The fork at the end of a robot's forearm carries the tilting wrist and the two motors that drive it.

Origin: the tilt axis (x) where it crosses the forearm axis (y, rearward).
- Forearm face at y = 255: 120 mm bore; six M6 threads at x ±74, z −30, 0 and 30; a 6 mm dowel at z 70.
- Tilt reducer: 90 mm collar, its flange seated at x = +66, eight M4 screws on a 101 mm circle.
- Opposite bearing: 90 mm outside, 10 mm wide, its outer face at x = −66.
- Wrist hub: 96 mm wide between them. The wrist and its flange swing at 121 mm radius.
- Motors: 60 mm square and 120 mm long, lying across at y = 181. One enters from +x at z = +40, the other from −x at z = −40, with flanges at x = ±66. They are belted to the tilt axis, and their plugs must be reachable.
- Motor plates: one outside each window, on three M4 screws. On the +x side these are at y 140, z 22 and 58, and at y 222, z 40; the −x side is the same, turned half round the forearm axis.
- Belt covers: one on each side, which closes the side's openings against dust, on five M4 screws. On the +x side these are at y 228, z −2; y 118, z ±62; and y 48, z ±54; the −x side is turned likewise.
- Bearing retainer: a ring on the face at x = −66, with eight M4 screws on a 101 mm circle.
- Gland plate: 118 mm across, closes the rear toward the forearm at y = 260, with four M4 screws on a 106 mm circle.

Leads come from the forearm. Tilt torque peaks at 175 N m. Dusty air; 120 a year.

Two cheeks, a motor room and a flange in one piece keep reducer and bearing in line, so I cast it in A356-T6. Sand and a core suit 120 a year.

The cheeks are 13 mm thick, from 53 to 66 mm, which leaves 5 mm beside the hub. The fork's root lies at 124 mm, 3 mm outside the wrist's swing. Behind it the motor room is 112 mm wide inside. A motor whose flange sits at the outer face ends 2 mm short of the far wall.

The two sides are alike, turned half round the forearm axis. Each has a 72 by 64 mm window for its motor, and a 60 by 48 mm one through which the other side's motor is plugged in.

The rear has a 12 mm flange and a 5 mm spigot for the forearm, and a 94 mm mouth for leads and core. A 36 mm hole in the fork's root joins the core's two halves and is plugged later. Milling from three sides finishes the seats.

The part in build123d (millimetres):

```python
"""Wrist housing."""

import math
from collections import namedtuple
from functools import cache
from build123d import *

def facing(way, x=0, y=0, z=0):
    """A face through x, y, z that looks along an axis; on upright faces its own y points up."""
    out, right = {"+Z": ((0, 0, 1), (1, 0, 0)), "-Z": ((0, 0, -1), (1, 0, 0)), "+X": ((1, 0, 0), (0, 1, 0)),
                  "-X": ((-1, 0, 0), (0, -1, 0)), "+Y": ((0, 1, 0), (-1, 0, 0)), "-Y": ((0, -1, 0), (1, 0, 0))}[way]
    return Plane((x, y, z), x_dir=right, z_dir=out)


def ring_of(count, circle, start=None):
    """Points on a bolt circle, which straddle the axes unless a first angle is given."""
    turns = [math.radians((180 / count if start is None else start) + 360 * k / count) for k in range(count)]
    return [(circle / 2 * math.cos(t), circle / 2 * math.sin(t)) for t in turns]


def grid_of(xs, ys):
    return [(x, y) for x in xs for y in ys]


def both(size):
    return (-size, size)


Thread = namedtuple("Thread", "pitch clearance counterbore head head_h key")  # ISO 261, ISO 273, ISO 4762
M = {3: Thread(0.5, 3.4, 6.5, 5.5, 3, 2.5), 4: Thread(0.7, 4.5, 8, 7, 4, 3), 5: Thread(0.8, 5.5, 10, 8.5, 5, 4),
     6: Thread(1, 6.6, 11, 10, 6, 5), 8: Thread(1.25, 9, 15, 13, 8, 6), 10: Thread(1.5, 11, 18, 16, 10, 8),
     12: Thread(1.75, 13.5, 20, 18, 12, 10), 16: Thread(2, 17.5, 26, 24, 16, 14), 20: Thread(2.5, 22, 33, 30, 20, 17)}
CENTRE = [(0, 0)]
WIDE_FIT = 0.15
WRIST_GRIP = 0.02
LEAD = 0.5  # lead-in chamfer
STOCK = 3  # machining stock on castings
DRAFT = 2
MARK, MARK_DEPTH = 3, 3  # zero marks: a pair of pin holes at each joint, which the mastering gauge brings into line
HEIGHT = 3000
BEAM_H = 300
MOUNT_T = 25
BEAM_Z = HEIGHT - BEAM_H
MOUNT_Z = BEAM_Z - MOUNT_T
J1_DROP = 230
J2_DROP, J2_OFFSET = 230, 75
UPPER_ARM = 860
J4_OFFSET = 245
FOREARM = 905  # J3 to the wrist centre
J1 = Vector(0, 0, MOUNT_Z - J1_DROP)
J2 = J1 + Vector(0, -J2_OFFSET, -J2_DROP)
J3 = J2 + Vector(0, 0, -UPPER_ARM)
WRIST = J3 + Vector(0, -FOREARM, -J4_OFFSET)


class Reducer(namedtuple("Reducer", "name outer spigot spigot_h flange collar height nose output bore case_circle case_screw case_count out_circle out_screw out_count out_ring dowel grams")):
    """A reducer with its output bearing. The back of its flange lies on z = 0, and its output face on z = height, which is nose beyond its case."""
    case_holes = property(lambda r: ring_of(r.case_count, r.case_circle))
    out_holes = property(lambda r: ring_of(r.out_count, r.out_circle))
    dowel_at = property(lambda r: [(0, -r.out_circle / 2)])
    thread = property(lambda r: 2 * r.out_screw + 2)
    case_ring = property(lambda r: r.spigot + 1)


J5_UNIT = Reducer("sealed high-torque strain wave reducer size 25, 80:1, 82 N m, 178 N m peak, crossed roller bearing", 110, 86, 2, 15, 90, 35, 6, 76, 0, 101, 4, 8, 48, 6, 8, 60, 4, 1500)
DOWEL_DEPTH = 1.25  # in diameters, in each of the two pieces
BARREL_FRONT = -295
CASE_T = 12
J4_FACE = J3 + Vector(0, BARREL_FRONT - CASE_T, -J4_OFFSET)
FOREARM_GAP = 10
FOREARM_L = 333
FOREARM_BORE = 120
WRIST_SCREWS, WRIST_DOWEL, WRIST_DOWEL_AT = grid_of(both(74), (-30, 0, 30)), 6, [(0, 70)]
FOREARM_AT = J4_FACE + Vector(0, -FOREARM_GAP, 0)
HOUSING_BACK = FOREARM_AT.Y - FOREARM_L - WRIST.Y
HOUSING_FLANGE, HOUSING_FLANGE_T, HOUSING_CORNER, HOUSING_SPIGOT, HOUSING_MOUTH = 160, 12, 40, 5, 94
GLAND_SCREWS = ring_of(4, 106, 0)
SIDE, CHEEK, CHEEK_R, HOUSING_H, HOUSING_WALL = 66, 53, 64, 160, 8
FORK_ROOT, FORK_HOLE, SHOULDER_Y, SHOULDER_R = 124, 36, 130, 40
BELT_CENTRES = 185
BELT_ANGLE = 12.5
MOTOR_Y, MOTOR_Z = BELT_CENTRES * math.cos(math.radians(BELT_ANGLE)), BELT_CENTRES * math.sin(math.radians(BELT_ANGLE))
MOTOR_WINDOW = (72, 64, 6.5)
PLUG_WINDOW, PLUG_WINDOW_AT = (60, 48, 6.5), (200, -36)  # the other side's motor is plugged in through it
PLATE_SCREWS = [(-41, -18), (-41, 18), (41, 0)]
BELT_COVER_SCREWS = [(228, -2), (118, 62), (118, -62), (48, 54), (48, -54)]
WRIST_BEARING = (70, 90, 10)
ON_TOP = (Align.CENTER, Align.CENTER, Align.MIN)


def chamfered(profile):
    """A turned profile of (diameter, z) or (diameter, z, chamfer), as (radius, z) with its chamfers drawn."""
    corners, points = [Vector(p[0] / 2, p[1]) for p in profile], []
    for k, (corner, given) in enumerate(zip(corners, profile)):
        ways = [corners[k - 1] - corner, corners[(k + 1) % len(corners)] - corner]
        points += [corner + way.normalized() * given[2] for way in ways] if len(given) > 2 else [corner]
    return [(p.X, p.Y) for p in points]


def half_section(profile):
    """The face that a turned profile is revolved from, about z."""
    return Face(Wire.make_polygon([(r, 0, z) for r, z in chamfered(profile)]))


def sink(face, profile, at):
    with Locations(*[face * Pos(x, y) for x, y in at]):
        add(Solid.revolve(half_section(profile), 360, Axis.Z), mode=Mode.SUBTRACT)


def bore(face, d, depth, at=CENTRE, lead=0):
    """Flat-bottomed holes into a face, with a lead-in chamfer if asked."""
    sink(face, [(0, 0), *([(d + 2 * lead, 0), (d, -lead)] if lead else [(d, 0)]), (d, -depth), (0, -depth)], at)


def clear(face, m, depth, at, sunk=0):
    """Clearance holes for screws of size m, counterbored if their heads are sunk."""
    mouth = [(M[m].counterbore, 0), (M[m].counterbore, -sunk), (M[m].clearance, -sunk)] if sunk else [(M[m].clearance, 0)]
    sink(face, [(0, 0), *mouth, (M[m].clearance, -depth), (0, -depth)], at)


def tapped(face, m, depth, at):
    """Blind threads, drilled three pitches deeper."""
    core, drilled = m - M[m].pitch, depth + 3 * M[m].pitch
    sink(face, [(0, 0), (m, 0), (m, -depth), (core, -depth), (core, -drilled), (0, -drilled - 0.18 * core)], at)


def doweled(face, d, at):
    """Blind reamed holes, drilled a little deeper."""
    depth, drill = DOWEL_DEPTH * d + 1, d - 0.2
    sink(face, [(0, 0), (d, 0), (d, -depth), (drill, -depth), (drill, -depth - 1), (0, -depth - 1 - 0.18 * drill)], at)


def zero_marks(*faces):
    for face in faces:
        sink(face, [(0, STOCK), (MARK, STOCK), (MARK, -MARK_DEPTH), (0, -MARK_DEPTH - 0.3 * MARK)], CENTRE)


def faced(face, width, height=None, stock=12):
    """Takes the casting's stock off a round or an oblong face."""
    with Locations(face):
        if height:
            Box(width, height, stock, align=ON_TOP, mode=Mode.SUBTRACT)
        else:
            Cylinder(width / 2, stock, align=ON_TOP, mode=Mode.SUBTRACT)


def boss(face, d, depth, proud=STOCK):
    """A cast boss with its stock and draft, d across at the face, reaching back by depth."""
    slope = math.tan(math.radians(DRAFT))
    return Solid.make_cone(d / 2 + depth * slope, d / 2 - proud * slope, depth + proud, face.offset(-depth))


def core_print(face, d, depth, length=45):
    """The sand that keeps a bore of finished size d open, from depth behind the face out into the mould."""
    return boss(face, d - 2 * STOCK - 2 * depth * math.tan(math.radians(DRAFT)), depth, length)


HOUSING_SIDES = [facing("+X", SIDE), Plane((-SIDE, 0, 0), x_dir=(0, 1, 0), z_dir=(-1, 0, 0))]
HOUSING_SEATS = [J5_UNIT.collar, WRIST_BEARING[1] - WRIST_GRIP]
HOUSING_REAR, HOUSING_MARK = facing("+Y", 0, HOUSING_BACK), facing("+Z", (SIDE + CHEEK) / 2, 0, CHEEK_R + 1)
MOTOR_PLATE_SCREWS = [(MOTOR_Y + x, MOTOR_Z + y) for x, y in PLATE_SCREWS]


def wrist_outline(back, inset=0):
    """The housing seen along the tilt axis: round at the cheek, as high as the forearm round the motors."""
    flare = math.atan2(HOUSING_H / 2 - CHEEK_R, SHOULDER_Y)
    touch = Vector(-math.sin(flare), math.cos(flare)) * CHEEK_R
    knee = (touch.X + (HOUSING_H / 2 - touch.Y) / math.tan(flare), HOUSING_H / 2)
    with BuildSketch(mode=Mode.PRIVATE) as outline:
        with BuildLine():
            Polyline((touch.X, -touch.Y), (knee[0], -knee[1]), (back, -knee[1]), (back, knee[1]), knee, (touch.X, touch.Y))
            ThreePointArc((touch.X, touch.Y), (-CHEEK_R, 0), (touch.X, -touch.Y))
        make_face()
        fillet(outline.vertices().filter_by_position(Axis.X, back - 1, back + 1), SHOULDER_R - 10)
        fillet(outline.vertices().filter_by_position(Axis.X, knee[0] - 1, knee[0] + 1), 200)
        if inset:
            offset(amount=-inset)
    return outline.sketch.face()


@cache
def wrist_housing_blank():
    with BuildPart() as housing:
        with BuildSketch(facing("+X")):
            add(wrist_outline(HOUSING_BACK - 4, -2))
        extrude(amount=SIDE + STOCK, both=True, taper=1.5)
        with BuildPart() as flange:  # thick enough at the back for its spigot
            thick = HOUSING_FLANGE_T + HOUSING_SPIGOT + 2 * STOCK + 2
            with BuildSketch(facing("+X", 0, HOUSING_BACK + (HOUSING_SPIGOT - HOUSING_FLANGE_T) / 2)):
                Rectangle(thick, HOUSING_FLANGE + 2)
            extrude(amount=HOUSING_FLANGE / 2, both=True, taper=1.2)
            fillet(flange.edges().filter_by(Axis.Y).filter_by(lambda e: abs(e.center().X) > 1), HOUSING_CORNER)
    return housing.part


@cache
def wrist_housing_core():
    with BuildPart() as core:
        with BuildSketch(facing("+X", -SIDE + 10)) as room:  # room for the motors
            add(wrist_outline(HOUSING_BACK - 4, HOUSING_WALL - 2))
            with Locations(((FORK_ROOT + HOUSING_WALL + HOUSING_BACK - HOUSING_FLANGE_T) / 2, 0)):
                Rectangle(HOUSING_BACK - HOUSING_FLANGE_T - FORK_ROOT - HOUSING_WALL, HOUSING_H, mode=Mode.INTERSECT)
            fillet(room.vertices().group_by(Axis.X)[0], 6)
        extrude(amount=2 * SIDE - 20)
        with BuildSketch(facing("+Z", z=-HOUSING_H / 2 - 25)), Locations((0, (FORK_ROOT - CHEEK_R - 30) / 2)):  # the fork's gap
            RectangleRounded(2 * CHEEK, FORK_ROOT + CHEEK_R + 30, 10)
        extrude(amount=HOUSING_H + 50)
        with Locations(facing("+Y", 0, FORK_ROOT - 5)):  # joins the two, and is blanked off
            Cylinder(FORK_HOLE / 2, 20, align=ON_TOP)
        with Locations(HOUSING_REAR.offset(-25)):
            Cylinder(HOUSING_MOUTH / 2, 70, align=ON_TOP)
        for side in HOUSING_SIDES:
            add(core_print(side, J5_UNIT.collar, 20, 30))
    return core.part


with BuildPart() as housing:
    add(wrist_housing_blank())
    add(wrist_housing_core(), mode=Mode.SUBTRACT)
    faced(HOUSING_REAR.offset(HOUSING_SPIGOT), 2 * HOUSING_FLANGE)
    with BuildSketch(HOUSING_REAR):
        Circle(HOUSING_FLANGE)
        Circle((FOREARM_BORE - WIDE_FIT) / 2, mode=Mode.SUBTRACT)
    extrude(amount=HOUSING_SPIGOT, mode=Mode.SUBTRACT)
    clear(HOUSING_REAR, 6, HOUSING_FLANGE_T, WRIST_SCREWS)
    doweled(HOUSING_REAR, WRIST_DOWEL, WRIST_DOWEL_AT)
    tapped(HOUSING_REAR.offset(HOUSING_SPIGOT), 4, 9.5, GLAND_SCREWS)
    zero_marks(HOUSING_MARK)
    for side, seat in zip(HOUSING_SIDES, HOUSING_SEATS):
        faced(side.shift_origin(side.origin + Vector(0, HOUSING_BACK - HOUSING_FLANGE_T - 200, 0)), 400, 400, 20)
        bore(side, seat, SIDE - CHEEK, lead=LEAD)
        with BuildSketch(side):
            with Locations((MOTOR_Y, MOTOR_Z)):
                RectangleRounded(*MOTOR_WINDOW)
            with Locations(PLUG_WINDOW_AT):
                RectangleRounded(*PLUG_WINDOW)
        extrude(amount=-12, mode=Mode.SUBTRACT)
        bore(side, 4, SIDE - CHEEK, J5_UNIT.case_holes)  # M4
        bore(side, 4, 10, MOTOR_PLATE_SCREWS)  # M4
        tapped(side, 4, 8.5, BELT_COVER_SCREWS)

result = housing.part
```
